Design the hinge pin for a robot's elbow. It spans two 3 mm plates whose outer faces are 52.6 mm apart, each with a reamed 6 mm hole. Between the plates sits a closed row of bearing inner rings, spacers and shims, all made to slide on a 6 mm shaft, that fills the space completely. The pin has to pull the plates against this row so that no ring can creep, and it must come out again for repairs, from the outside.

The right-hand bearing loads it most: 585 N, centred 5 mm inside the middle of the right plate. The left one gives 115 N at the mirrored place. The pin itself doesn't turn. Indoor air, no washdown. Yearly need: 300.

The row is solid from plate to plate, so it can be clamped hard without loading the balls. I give the pin a head at one end and an M3 thread, 7 mm deep, in the other. The shank is 52.3 mm long, 0.3 mm less than the plates measure outside. A large washer under the M3 screw, 9 mm wide and 0.8 mm thick, therefore bears on the plate and not on the pin's end, and the screw draws everything together. An ordinary 7 mm washer would rest on a rim of at most 0.5 mm and could dish into the hole.

The shank is 5.98 mm, to slide through reamed holes and rings. Its bending moment at the right bearing is 538 N x 5 mm = 2,690 N mm, which gives 2,690 / 21 = 128 MPa. Stainless 303 takes that, turns well and needs no coating that would alter the fit.

The head is 11.5 mm wide and only 1.5 mm high. A 3 mm hexagon socket in it holds the pin still while the screw is tightened.

The model, in FreeCAD:

```python
"""Elbow pin."""

import math
import FreeCAD as App
import Part
from FreeCAD import Vector


def polar(radius, angle):
    return (radius * math.cos(math.radians(angle)), radius * math.sin(math.radians(angle)))


def ring_of(radius, count, first=0):
    return [polar(radius, first + 360 * k / count) for k in range(count)]


PITCH = {2: 0.4, 2.5: 0.45, 3: 0.5, 4: 0.7, 5: 0.8, 6: 1}
LEAD = 0.3  # lead-in chamfer
PLAY = 0.02  # taken off a shaft that slides into its bore
PIN = 6
DRIVE_B = 6
DRIVE_LIP = 1.2
THIN_SHIM = 0.5
ELBOW_HEAD = 11.5
AXLE_HEAD_H = 1.5
AXLE_TAP = 7
ELBOW_DRAW = 0.3
HEX_KEY, HEX_DEPTH, HEX_DRILL, HEX_DRILL_DEPTH = 3, 2, 3.1, 2.5
SIDE_T = 3
FORE_Y = 18
FORE_BEARING_Y = FORE_Y - DRIVE_LIP
UPPER_Y = FORE_BEARING_Y + DRIVE_B + THIN_SHIM
Z = Vector(0, 0, 1)


def drilled(shape, z, way, d, depth):
    """A blind hole on the axis, from height z along way."""
    return shape.cut(Part.makeCylinder(d / 2, depth, Vector(0, 0, z), way))


def tapped(shape, z, way, d, depth):
    """A blind thread, with its core hole three pitches deeper."""
    shape = drilled(shape, z, way, d, depth)
    return drilled(shape, z, way, d - PITCH[d], depth + 3 * PITCH[d])


def section(profile):
    """The half section, for a revolve about z, through points (radius, z)."""
    points = [Vector(r, 0, z) for r, z in profile]
    return Part.Face(Part.makePolygon(points + points[:1]))


def hex_socket(shape, z):
    shape = drilled(shape, z, -Z, HEX_DRILL, HEX_DRILL_DEPTH)
    corners = [Vector(x, y, z) for x, y in ring_of(HEX_KEY / math.sqrt(3), 6)]
    return shape.cut(Part.Face(Part.makePolygon(corners + corners[:1])).extrude(-Z * HEX_DEPTH))


def pin_head(d, height):
    """From the shank to the top of the head."""
    shank = (PIN - PLAY) / 2
    return [(shank, 0), (d / 2, 0), (d / 2, height)]


def axle_profile(head, length):
    shank = (PIN - PLAY) / 2
    return [(shank - LEAD, -length), (shank, LEAD - length), *pin_head(head, AXLE_HEAD_H)]


ELBOW_PIN_L = 2 * (UPPER_Y + SIDE_T) - ELBOW_DRAW
profile = axle_profile(ELBOW_HEAD, ELBOW_PIN_L)

tip, top = profile[0][1], profile[-1][1]
pin = section([(0, tip), *profile, (0, top)]).revolve(Vector(0, 0, 0), Z, 360)
pin = hex_socket(pin, top)
pin = tapped(pin, tip, Z, 3, AXLE_TAP)

result = pin
Part.show(result)
```
